- Takes the drive for a robot's tool flange from a belt pulley, through the wrist's side, to a mitre gear.
- Positions are measured along the shaft from the point where the two gear axes cross.
- Mitre gear: from 12.5 to 36.8 mm, 8 mm bore, keyway for a 2 x 2 x 10 key, M4 set screw at 31 mm opposite the keyway. Module 1.5, 20 teeth, mean pitch radius 12.75 mm.
- Shim ring, 8 x 14 x 0.2 mm, between the gear and the first bearing; it sets the mesh.
- Two 608 bearings, 8 mm bore: 37 to 44 mm and 56 to 63 mm.
- Pulley: 63 to 80 mm, 8 mm bore, the same keyway, M3 set screw at 66.4 mm.
- The gear's thrust pushes it toward the bearings.
- About 1 N m at peak, reversing, up to 3,800 rpm.
- Grease at the gear. 400 a year.

Gear, shim, bearings and pulley all have an 8 mm bore, so the shaft is 8 mm at both ends and only its middle is free. There I leave a collar, 11 mm across and 11.95 long, between the bearings' inner rings. It holds the shaft endways, with 0.05 mm of play in the 12 mm gap. The gear's thrust goes through the shim into the bearing beside it.

The shaft is C45, turned from both ends and ground on either side of the collar, where bearings and gear need a true seat. It is 66 mm long, from 14 to 80 mm.

Reversing torque would work a set screw loose, so keys drive and the screws only hold the pieces in place. Each screw has a flat 0.6 mm deep, opposite the key seat, so a burr can't jam the bore. Where flat and 1.2 mm key seat meet, about 6.2 mm is left: 16 × 1000 / (π × 6.2³) = 21 MPa from the torque.

The gear overhangs its bearing, so its teeth also bend the shaft, and that counts for more. They push with 1000 / 12.75 = 78 N, 21.25 mm from the key seat's end at 34 mm: 32 × 78 × 21.25 / (π × 6.2³) = 71 MPa. Together that makes √(71² + 3 × 21²) = 80 MPa. C45 stands about 280 MPa in reversed bending, and about half of that at a key seat, so it holds. The belt pulls at less than half that lever.

CAD program (OpenSCAD, mm):

```openscad
// Cross shaft.

$fn = 96;
eps = 0.01;

// DIN 6885 A, for an 8 mm shaft
KEY_LENGTH = 10;
KEY_WIDTH = 2;
KEY_DEPTH = 1.2;

SHAFT = 8;  // diameter
CHAMFER = 0.4;
FLAT = 0.6;  // depth of the flat on an 8 mm shaft
FLAT_LENGTH = 7;
FLAT_WIDTH = 18;

FORE_HALF = 60;
PULLEY_LENGTH = 17;
PULLEY_LIFT = 3;  // over the forearm's side
PULLEY_SCREW = 3.4;
WRIST_HALF = 41;
BEARING_WIDTH = 7;
BEVEL_SEAT = WRIST_HALF - 4;
BEVEL_SCREW = 31;
CROSS_START = 14;
CROSS_END = FORE_HALF + PULLEY_LIFT + PULLEY_LENGTH;

// between the bearings' inner rings
COLLAR = 11;  // diameter
COLLAR_START = BEVEL_SEAT + BEARING_WIDTH;
COLLAR_END = CROSS_END - PULLEY_LENGTH - BEARING_WIDTH - 0.05;

CROSS_KEYS = [BEVEL_SEAT - 8, CROSS_END - PULLEY_LENGTH + 8];
CROSS_FLATS = [BEVEL_SCREW, CROSS_END - PULLEY_LENGTH + PULLEY_SCREW + 0.6];

module shaft() {
    r = SHAFT / 2;
    rotate_extrude()
        polygon([
            [0, CROSS_START],
            [r - CHAMFER, CROSS_START],
            [r, CROSS_START + CHAMFER],
            [r, COLLAR_START],
            [COLLAR / 2, COLLAR_START],
            [COLLAR / 2, COLLAR_END],
            [r, COLLAR_END],
            [r, CROSS_END - CHAMFER],
            [r - CHAMFER, CROSS_END],
            [0, CROSS_END]
        ]);
}

module key_seat() {
    translate([0, 0, -KEY_DEPTH])
        linear_extrude(KEY_DEPTH + eps)
            hull()
                for (side = [-1, 1])
                    translate([side * (KEY_LENGTH - KEY_WIDTH) / 2, 0])
                        circle(d = KEY_WIDTH);
}

// On an 8 mm shaft, opposite its flat.
module key_place(z) {
    translate([-SHAFT / 2, 0, z])
        rotate([0, -90, 0])
            children();
}

module flat(z) {
    translate([SHAFT / 2 - FLAT, -FLAT_WIDTH / 2, z - FLAT_LENGTH / 2])
        cube([FLAT + eps, FLAT_WIDTH, FLAT_LENGTH]);
}

difference() {
    shaft();
    for (z = CROSS_FLATS) flat(z);
    for (z = CROSS_KEYS) key_place(z) key_seat();
}
```
